Needed: an adjusting screw that moves a small switch cam along the inside of a gripper jaw. Positions are along its axis, from its inner tip, mm.

1. The cam has an M5 thread and is kept from turning. It is 6 long, and its faces stay between 11 and 39.
2. The inner end turns in a Ø4 hole, from the tip to 10.
3. The outer end turns in a Ø5.1 hole, from 40 to the jaw's face at 44.5. It must not stand out of that face.
4. A fixed screw with a Ø4 dog points at the axis at 4, and ends 1.05 from it. It is there to hold the spindle endways, without clamping it.
5. The setting must hold under vibration, yet be changed with a flat screwdriver from outside.
6. It is put in from the outer end. The only load is the cam's own inertia.

Everything on this piece is round except the driver slot, so it is turned from free-cutting steel and blackened. It is 44.3 long and ends 0.2 inside the jaw's face.

The tip is a Ø3.8 journal. Its neck is Ø2 and 4.1 wide: the dog stands 0.85 deep in it, with 0.05 free at each end and below. The spindle can turn but not travel, so each turn moves the cam by one pitch, 0.8 mm.

The M5 body begins behind a short cone at 10, which leads it into the cam. The thread ends at 39.5, because the cam needs no more.

At 41.5 a groove of Ø3.5, 1.4 wide, takes a 3.5 x 1 O-ring. The Ø5.1 hole squeezes the ring by a fifth, and its drag holds the setting without a locknut. The end has a slot 1 wide and 1.2 deep for the screwdriver.

The part in CadQuery (millimetres):

```python
"""Cam spindle. Along z from its tip: journal with a neck for the set screw, M5 thread, groove for the brake ring, slotted end."""

import cadquery as cq

EDGE = 0.5
M5 = (5, 0.8, 4.2)
FINGER_R = 45
CAM_WAY = (51, 81)
SPINDLE_TIP = 41
SPINDLE_END = 85.3
JOURNAL_D = 3.8
NECK_D, NECK_W, DRIVER_SLOT = 2, 4.1, (1, 1.2)
BRAKE_RING, BRAKE_R, BRAKE_GROOVE_W = (3.5, 1), 82.5, 1.4  # an O-ring, squeezed by a fifth, holds the spindle where it is set

shoulder, length = CAM_WAY[0] - SPINDLE_TIP, SPINDLE_END - SPINDLE_TIP
journal, body = JOURNAL_D / 2, M5[0] / 2

spindle = (
    cq.Workplane("XZ")
    .polyline([(0, 0), (journal - EDGE, 0), (journal, EDGE), (journal, shoulder), (body, shoulder + body - journal),
               (body, length), (0, length)])
    .close()
    .revolve(360, (0, 0, 0), (0, 1, 0))
)
neck = (
    cq.Workplane("XY", origin=(0, 0, FINGER_R - SPINDLE_TIP))
    .circle(JOURNAL_D)
    .circle(NECK_D / 2)
    .extrude(NECK_W / 2, both=True)
)
brake_groove = (
    cq.Workplane("XY", origin=(0, 0, BRAKE_R - SPINDLE_TIP))
    .circle(M5[0])
    .circle(BRAKE_RING[0] / 2)
    .extrude(BRAKE_GROOVE_W / 2, both=True)
)
driver_slot = (
    cq.Workplane("XY", origin=(0, 0, length))
    .rect(2 * M5[0], DRIVER_SLOT[0])
    .extrude(-DRIVER_SLOT[1])
)

result = spindle.cut(neck).cut(brake_groove).cut(driver_slot)
```
